Dirty water enters a floor scrubber's recovery tank with grit, string and bottle caps in it. A removable tray under the lid must catch these and let the water through.

- The tank's mouth is 224 mm wide. The tray hangs at its rear end, on the two side edges, and lifts out by hand. In front of it the mouth stays open for 290 mm.
- The closed lid leaves 2.4 mm above the mouth's edge.
- There is 150 mm of depth below the edge.
- The inlet hose, 36 mm outside and 32 mm inside, comes in level from the rear. Its middle is 48 mm below the mouth's edge and 62 mm to the left of the tray's middle. It ends 42 mm behind the tray's middle.
- The tray must not throttle that hose, even partly clogged.
- Alkaline detergent, daily emptying; 1,500 a year.

Polypropylene stands up to detergent, and injection moulding forms the many slots at no extra work. The tray is a box 220 × 100 mm and 84 mm deep, with 2 mm walls that taper 3° so it leaves the mould and sheds its dirt.

A flange 238 mm wide rests on the side edges of the 224 mm mouth, 7 mm on each. It is 2 mm thick and passes under the lid with 0.4 mm to spare.

The floor has 122 slots, each 1 × 30 mm, in two rows of 61 with a slot every 3 mm. Slots 4 mm wide would catch string and bottle caps, but whatever is finer than 4 mm would fall through into the tank; through these only sand finer than 1 mm goes. Together the slots open about 3,600 mm², 4.5 times the hose's 804 mm², so much of the floor can clog before it throttles the flow. The hose enters through a 38 mm hole in the rear wall, 1 mm clear all round. Its end reaches about 6 mm in from the wall's outer face, so the tray is slid 7 mm forward, off the hose, before it is lifted out. That hole lies across the mould's pull and needs a slide.

As drawn, only friction keeps the tray on the hose in use. Jolts and the hose's own jet can push it forward, and dirt then misses it. The lid must get a short ridge on its underside, over the open mouth, that reaches 5 mm below the mouth's edge and stands 1 mm in front of the flange. With the lid closed it holds the tray on the hose; with the lid open the tray slides free.

The part in CadQuery (millimetres):

```python
"""Debris tray."""

import cadquery as cq

LID_HALF = 148
MOUTH_LEDGE = 36
BASKET_L = 100
BASKET_H = 84
BASKET_WALL = 2
BASKET_HOLE = (62, -48)
BASKET_HOLE_D = 38


def basket_plan(grow):
    half = LID_HALF - MOUTH_LEDGE - 2
    return (
        cq.Sketch()
        .rect(2 * (half + grow), BASKET_L + 2 * grow)
        .vertices()
        .fillet(20 + grow)
    )


def basket_slots():
    """Two rows of slots, 1 mm wide to hold back grit."""
    slot = cq.Workplane("XY").box(1, 30, 4).edges("|Z").fillet(0.4).val()
    return (
        cq.Workplane("XY", origin=(0, 0, 1 - BASKET_H))
        .rarray(3, 38, 61, 2)
        .eachpoint(lambda loc: slot.moved(loc), True)
    )


plan, w = basket_plan, BASKET_WALL

body = cq.Workplane("XY").placeSketch(plan(0)).extrude(-BASKET_H, taper=3)
rim = cq.Workplane("XY").placeSketch(plan(9)).extrude(w, taper=3)
hollow = (
    cq.Workplane("XY", origin=(0, 0, w))
    .placeSketch(plan(-w + 0.1))
    .extrude(-BASKET_H, taper=3)
)
side_hole = (
    cq.Workplane("XZ", origin=(BASKET_HOLE[0], BASKET_L / 2 - 10, BASKET_HOLE[1]))
    .circle(BASKET_HOLE_D / 2)
    .extrude(-11)
)

result = body.union(rim).cut(hollow).cut(basket_slots()).cut(side_hole)
```
